Two gears of a micro servo meet in this pinion: it takes the torque of an acetal wheel on its own axis and drives the next wheel. It turns on a fixed, hardened 0.985 mm pin at up to 5,600 rpm, greased, and stands on a plastic face, our zero height. The acetal wheel is 0.8 mm thick and must lie between 0.1 and 1 mm up; its bore can be moulded to any shape, and it must not slip at 6.4 mN m. The driven wheel, 6 mm away, has 32 teeth of module 0.3, 20°, shifted in by 0.55 and thinned by 0.04 mm for backlash, and lies from 1.15 to 1.95 mm up. Another gear on the pin starts at 2.05. The yearly number is 200,000.

Centres of 6 mm at module 0.3 hold 40 teeth, so the pinion has 8. At 20° that few would be undercut below a shift of about 0.53; it gets 0.55, matching its wheel. The tips are turned down by 0.05 to leave a land.

It is its own bearing, so it is phosphor bronze, turned and hobbed, with a 1 mm bore reamed for the pin. Under the tooth roots, 1.98 mm across, 0.49 mm of wall is left.

The hob runs right through the seat of the acetal wheel. There the teeth continue as stubs 2.53 mm across and 0.8 long. They key the wheel, where a smooth press fit would relax.

Below the stubs a plain 1.8 mm hub, 0.15 high, is the thrust face and keeps the wheel off the deck. The full teeth are 1.05 wide and end at 2.0, covering the driven wheel and leaving 0.05 under the next gear.

CAD program (CadQuery, mm):

```python
"""Bottom pinion. Its teeth run on through the spigot as stubs; a plain thrust face stands under them.

z = 0 is the underside of the stubs, 0.15 above the plastic face from which the brief counts heights.
"""

from math import acos, cos, pi, radians, sin, tan
import cadquery as cq

MODULE = 0.3  # the finest hob is 0.3, so the motor's pinion is bought and the first wheel moulded
TEETH, PRESSURE_ANGLE, SHIFT, TOPPING = 8, 20, 0.55, 0.05
PIN_D = 1
PRESS = 0.03
GEAR_CHAMFER = 0.1
HUB_PROUD, BOTTOM_HUB_D = 0.15, 1.8  # the pinion's spigot stands out under its wheel as a thrust face
WHEEL_W, SEAT, PINION_W = 0.8, 2.5, 1.05  # the acetal wheel is keyed on the stubs of the pinion's teeth
TIP_D = MODULE * (TEETH + 2 + 2 * SHIFT) - 2 * TOPPING
ROOT_D = MODULE * (TEETH - 2.5 + 2 * SHIFT)


def tooth_outline():
    """Involute teeth, the first on +X; each flank is an arc through three points of the involute."""
    alpha, pitch_r = radians(PRESSURE_ANGLE), MODULE * TEETH / 2
    base_r, root_r, tip_r = pitch_r * cos(alpha), ROOT_D / 2, TIP_D / 2
    thickness = MODULE * (pi / 2 + 2 * SHIFT * tan(alpha))

    def polar(r, angle):
        return r * cos(angle), r * sin(angle)

    def flank(r, tooth, side):
        roll = acos(min(base_r / r, 1))
        angle = 2 * pi * tooth / TEETH + side * (thickness / (2 * pitch_r) + tan(alpha) - alpha - tan(roll) + roll)
        return polar(r, angle)

    mid_r = (base_r + tip_r) / 2
    outline = cq.Workplane("XY").moveTo(*flank(root_r, 0, -1))
    for k in range(TEETH):
        outline = (
            outline.lineTo(*flank(base_r, k, -1))
            .threePointArc(flank(mid_r, k, -1), flank(tip_r, k, -1))
            .threePointArc(polar(tip_r, 2 * pi * k / TEETH), flank(tip_r, k, 1))
            .threePointArc(flank(mid_r, k, 1), flank(base_r, k, 1))
            .lineTo(*flank(root_r, k, 1))
            .threePointArc(polar(root_r, 2 * pi * (k + 0.5) / TEETH), flank(root_r, k + 1, -1))
        )
    return outline.close()


result = (
    cq.Workplane("XY")
    .circle((SEAT + PRESS) / 2)
    .extrude(WHEEL_W)
    .faces("<Z")
    .edges()
    .chamfer(GEAR_CHAMFER)
    .union(cq.Workplane("XY", origin=(0, 0, WHEEL_W)).circle(TIP_D).extrude(PINION_W))
    .intersect(tooth_outline().extrude(WHEEL_W + PINION_W))
    .union(cq.Workplane("XY").circle(BOTTOM_HUB_D / 2).extrude(-HUB_PROUD))
    .faces("<Z")
    .workplane(origin=(0, 0, 0))
    .hole(PIN_D)
)
```
